Please design the last gear of a robotic mower's wheel drive, the one that turns the axle.

All positions run along the axle, from the gearbox's back. The axle is 12 mm thick with one flat, 10.5 mm across, from 12 to 30 mm; at 30 a collar stops whatever is pushed on. A bearing's inner ring ends at 12. The driving gear has 17 teeth, module 1.5, 20°, from 17.8 to 25.8 mm, on an axis 57 mm away. On the same axis sits a wheel of 45 mm diameter that ends at 17.8 and reaches under your gear; it can drift 0.3 mm outward, and the axle 0.3 mm inward.

The torque is 2 N m in steady use and 4 N m at peaks, both ways. The gearbox is greased and closed. We build 150,000 mowers a year with two of these each.

At 57 mm and module 1.5 the two gears share 76 teeth, so this one has 59. The peak of 4 N m puts 4 / 0.04425 = 90 N on a tooth.

The neighbouring wheel passes underneath, so I start the teeth at 19 mm, 1.2 mm clear of it. They run to 26, and 6.8 mm of them meshes.

The flat needs more length than the teeth do. A hub 19 mm across runs from 13 to 30 mm and gives the flat 17 mm to push on; at 4 N m the pressure at its edge is about 45 MPa. The bore is 0.03 mm under the axle's size, so the gear is pressed on and can't rattle when the drive reverses.

Between hub and rim, recesses 1 mm deep on both faces leave a 5 mm web. Sintered steel gives teeth, hub and flatted bore in one pressing, with a separate punch for the hub on each side. At 300,000 a year that beats cutting teeth.

The part in CadQuery (millimetres):

```python
"""Axle gear."""

import math
import cadquery as cq


def on_circle(radius, degrees):
    return radius * math.cos(math.radians(degrees)), radius * math.sin(math.radians(degrees))


SECOND_STAGE = (1.5, 17, 59)
BACKLASH = 0.12
GEAR_HUB = 19
AXLE_GEAR_Z = (19, 26)  # 1.2 from the neighbouring wheel: twice the 0.6 by which wheel and axle can drift together
AXLE_D, AXLE_FLAT, AXLE_STEPS = 12, 10.5, (5, 12, 30, 32, 51, 74.9, 90)  # journal, gear, collar, bearing and seal, wheel, thread
GEAR_BORE = (AXLE_D - 0.03, AXLE_FLAT - 0.02)


def flatted(d, across, z0, z1):
    """A round of diameter d at z0 with one flat, on its +y side."""
    block = cq.Workplane("XY").box(2 * d, across + d / 2, z1 - z0, centered=(True, False, False)).translate((0, -d, z0))
    return cq.Workplane("XY", origin=(0, 0, z0)).circle(d / 2).extrude(z1 - z0).intersect(block)


def gear(module, teeth, z=0.0):
    """The outline of an involute spur gear, 20 degrees, with a tooth on +x."""
    pitch = module * teeth / 2
    base, tip, root = pitch * math.cos(math.radians(20)), pitch + module, pitch - 1.25 * module

    def involute(r):
        a = math.acos(min(base / r, 1))
        return math.degrees(math.tan(a) - a)

    def half(r):
        return math.degrees((math.pi * module / 2 - BACKLASH * module) / 2 / pitch) + involute(pitch) - involute(r)

    start = max(base, root)
    radii = [start + (tip - start) * f for f in (0, 0.15, 0.4, 0.7, 1)]
    outline = cq.Workplane("XY", origin=(0, 0, z)).moveTo(*on_circle(start, -half(start)))
    for k in range(teeth):
        mid, following = 360 * k / teeth, 360 * (k + 1) / teeth
        rising = [on_circle(r, mid - half(r)) for r in radii]
        falling = [on_circle(r, mid + half(r)) for r in reversed(radii)]
        outline = (
            outline.spline(rising[1:], includeCurrent=True)
            .lineTo(*falling[0])
            .spline(falling[1:], includeCurrent=True)
            .lineTo(*on_circle(start, following - half(start)))
        )
    return outline.close()


(low, high), (near, far) = AXLE_STEPS[1:3], AXLE_GEAR_Z

wheel = gear(SECOND_STAGE[0], SECOND_STAGE[2], near).extrude(far - near)
for a, b in ((near, near + 1), (far, far - 1)):
    recess = (
        cq.Workplane("XZ")
        .polyline([(9, a), (39.6, a), (39.2, b), (9, b)])
        .close()
        .revolve(360, (0, 0, 0), (0, 1, 0))
    )
    wheel = wheel.cut(recess)

hub = cq.Workplane("XY", origin=(0, 0, low + 1)).circle(GEAR_HUB / 2).extrude(high - low - 1)
wheel = wheel.union(hub).cut(flatted(*GEAR_BORE, low, high))

result = wheel
```
